A solenoid coil needs a former to be wound on, which then slides over the valve's tube inside a steel yoke. Heights are from the former's lower end.

- Winding: 4,650 turns of 0.118 mm copper wire. Copper should fill no more than 70% of the room.
- Below: it stands on a 13.5 mm steel flange, whose 9.3 mm sleeve reaches 9.2 mm up inside.
- Above the sleeve: an 8 mm tube and pole run through to the top.
- The yoke's upper inner face is at 34.1 mm. A soft pad, 2 mm thick, lies under it and should be squeezed by 0.5 mm.
- A circuit board stands upright beside it, 8.9 mm or more from the axis.
- The coil gives off 1.75 W in surroundings of up to 50 °C.
- Output: 2,000 a year.

The yoke and the squeezed pad leave 32.6 mm of height, and the board limits the radius, so the room for wire has to come from thin walls. Glass-filled nylon moulds thin, insulates and stays stiff when the coil is warm.

The cheeks are 1.2 mm thick and 17.2 mm across, which keeps them at least 0.3 mm short of the board's face. The barrel is 11.1 mm. Wound to 17 mm, the room is 2.95 × 30.2 = 89 mm². The copper needs 51 mm², a fill of 57%.

The bore is stepped to follow what passes through it: 9.35 mm for the sleeve and 8.2 mm for the tube, meeting 10 mm up. Each part widens by half a degree towards its own end, so two core pins meet at the step and draw out. The barrel wall is thinnest round the sleeve, about 0.8 mm.

The outside is formed by two halves that part along the axis, as the cheeks would lock a tool that opened endways. Radii of 0.5 mm join barrel and cheeks.

The model, in build123d:

```python
"""Bobbin."""

from build123d import *

ROOT_R = 0.5
TUBE_OD = 8
SLEEVE_OD = 9.3
SLEEVE_L = 10
BOBBIN_D = 17.2
BOBBIN_L = 32.6
BARREL_D = 11.1
CHEEK_T = 1.2
DRAFT = 0.5
UP = (Align.CENTER, Align.CENTER, Align.MIN)


def groove(face, outside, inside, depth):
    with BuildSketch(face) as ring:
        Circle(outside / 2)
        Circle(inside / 2, mode=Mode.SUBTRACT)
    extrude(ring.sketch, -depth, mode=Mode.SUBTRACT)


with BuildPart() as p:
    Cylinder(BOBBIN_D / 2, BOBBIN_L, align=UP)
    groove(Plane.XY.offset(BOBBIN_L - CHEEK_T), BOBBIN_D, BARREL_D, BOBBIN_L - 2 * CHEEK_T)
    fillet(p.edges().filter_by(GeomType.CIRCLE).sort_by(SortBy.RADIUS)[:2], ROOT_R)
    for d, length in (SLEEVE_OD + 0.05, -SLEEVE_L), (TUBE_OD + 0.2, BOBBIN_L - SLEEVE_L):
        with BuildSketch(Plane.XY.offset(SLEEVE_L)):
            Circle(d / 2)
        extrude(amount=length, taper=-DRAFT, mode=Mode.SUBTRACT)

result = p.part
```
